The dome on a robot's head needs support from the plate below it. Three supports per robot, 1,200 a year; please design one.

Heights are from the plate's top face, radii from the head's axis. The dome's flat crown has its inner face at height 140. The supports stand at radius 60, 120° apart. A tank of radius 54 fills the middle. Stainless M4 screws come from both ends: from below, through 3 mm of plate, reaching 9 mm in; from above, through the dome and a thin steel ring, reaching 8 mm in.

Allow for 100 N of downward load on each when somebody leans on the head. The space carries damp air with traces of hydrogen peroxide or hypochlorous acid. The dome comes off for service, so its screws are undone now and then.

A plain round bar with a thread in each end is all this needs, with threadlocker on the lower screw: a round bar can turn with the dome's screw when that is undone, and come off the one below. Hold it in soft jaws to tighten the lower screw, before the dome goes on. I saw it from 9.525 mm stock of 6061-T6, face both ends to the 140 mm length and tap them M4.

The tank decides the diameter. At radius 60 the bar's near side is at 55.2, which leaves 1.2 mm to the tank; a 12 mm bar would touch it. Strength doesn't matter here: 100 N over the threaded section is under 2 MPa.

The threads are 12 mm deep, so the 8 and 9 mm screw ends never bottom, and they have at least two diameters of engagement for repeated use. A 0.3 mm chamfer takes the burr off each end and keeps the faces flat.

Bare aluminium would corrode in the damp, oxidising air, so the bar should be anodised with its threads masked. The threads stay bare, and a stainless screw can seize in them, so the dome's screws go in with silicone grease each time.

The part in build123d (millimetres):

```python
"""Dome pillar, drawn about its own axis, with z = 0 at the plate's top face.

CROWN_Z and HEAD_DECK_Z count from the head's foot, 113 mm below that face.
"""

import math
from build123d import *

def sin(degrees):
    return math.sin(math.radians(degrees))


def tan(degrees):
    return math.tan(math.radians(degrees))


PITCH = {3: 0.5, 4: 0.7, 5: 0.8, 6: 1, 8: 1.25, 10: 1.5}
GAUGE = 3.04
PLATE = 4.76
DECK_T = 6.35
BAR = 25.4
CASTOR_H = 95
CHASSIS_TOP = CASTOR_H + PLATE
LEG_L = 278
DECK_Z = CHASSIS_TOP + LEG_L
DECK_TOP = DECK_Z + DECK_T
POST_L = 700
POST_THREAD = 22
ROOF_Z = DECK_TOP + POST_L
ROOF_TOP = ROOF_Z + DECK_T
WALL = 3
DISH_Z = 1142
PILLAR_D = 9.525
CROWN_Z = 256
HEAD_DECK_Z = 110
HEAD_DECK_TOP = HEAD_DECK_Z + GAUGE


def outline(points):
    """A face in XY through corners (x, y) or (x, y, radius)."""
    spots, rim = [Vector(*p[:2]) for p in points], []
    for k, corner in enumerate(spots):
        radius = points[k][2] if len(points[k]) > 2 else 0
        back, on = (spots[k - 1] - corner).normalized(), (spots[(k + 1) % len(spots)] - corner).normalized()
        half = back.get_angle(on) / 2
        crest = corner + (back + on).normalized() * (radius / sin(half) - radius) if radius else None
        rim.append((corner + back * (radius / tan(half)), crest, corner + on * (radius / tan(half))))
    edges = []
    for (start, crest, end), (following, _, _) in zip(rim, rim[1:] + rim[:1]):
        edges += [Edge.make_three_point_arc(start, crest, end)] if crest is not None else []
        edges += [Edge.make_line(end, following)] if (following - end).length > 1e-6 else []
    face = Face(Wire(edges))
    return face if face.normal_at().Z > 0 else -face


def inset(points, depth):
    """The corners of a path, moved to its left by depth."""
    spots = [Vector(*p[:2]) for p in points]
    ways = [(b - a).normalized() for a, b in zip(spots, spots[1:])]
    moved = []
    for point, spot, a, b in zip(points, spots, ways[:1] + ways, ways + ways[-1:]):
        spot += Vector(-(a + b).Y, (a + b).X) * (depth / (1 + a.dot(b)))
        moved.append((spot.X, spot.Y, point[2] - math.copysign(1, a.cross(b).Z) * depth if len(point) > 2 else 0))
    return moved


def section(points, depth=0):
    """The half section of a turned shape from its (r, z) corners; with depth, of what lies that far inside it."""
    return Plane.XZ * outline(inset(points, depth) if depth else points)


def stepped(*steps):
    """The half section of a shaft, from (diameter, from z, to z) of each step."""
    return section([(0, steps[0][1]), *((d / 2, z) for d, low, high in steps for z in (low, high)), (0, steps[-1][2])])


def holes(diameter, spots=((0, 0),), on=Plane.XY, depth=None):
    """Holes at spots of a plane or place: through, or to depth on both sides of it."""
    with Locations(on), Locations(*spots):
        Hole(diameter / 2, depth)


def tapped(size, spots, on, depth):
    """Blind tapped holes, drilled three pitches deeper than their thread."""
    holes(size, spots, on, depth)
    holes(size - PITCH[size], spots, on, depth + 3 * PITCH[size])


def pillar(diameter, length, size, depth):
    with BuildPart() as bar:
        revolve(stepped((diameter, 0, length)), Axis.Z)
        chamfer(bar.edges().filter_by(GeomType.CIRCLE), 0.3)
        for z in (0, length):
            tapped(size, [(0, 0)], Plane.XY.offset(z), depth)
    return bar.part


PILLARS = {"leg": (BAR, LEG_L, 8, POST_THREAD),
           "shoulder": (PILLAR_D, DISH_Z - WALL - ROOF_TOP, 4, 12),
           "dome": (PILLAR_D, CROWN_Z - WALL - HEAD_DECK_TOP, 4, 12)}  # diameter, length, thread and its depth

result = pillar(*PILLARS['dome'])
```
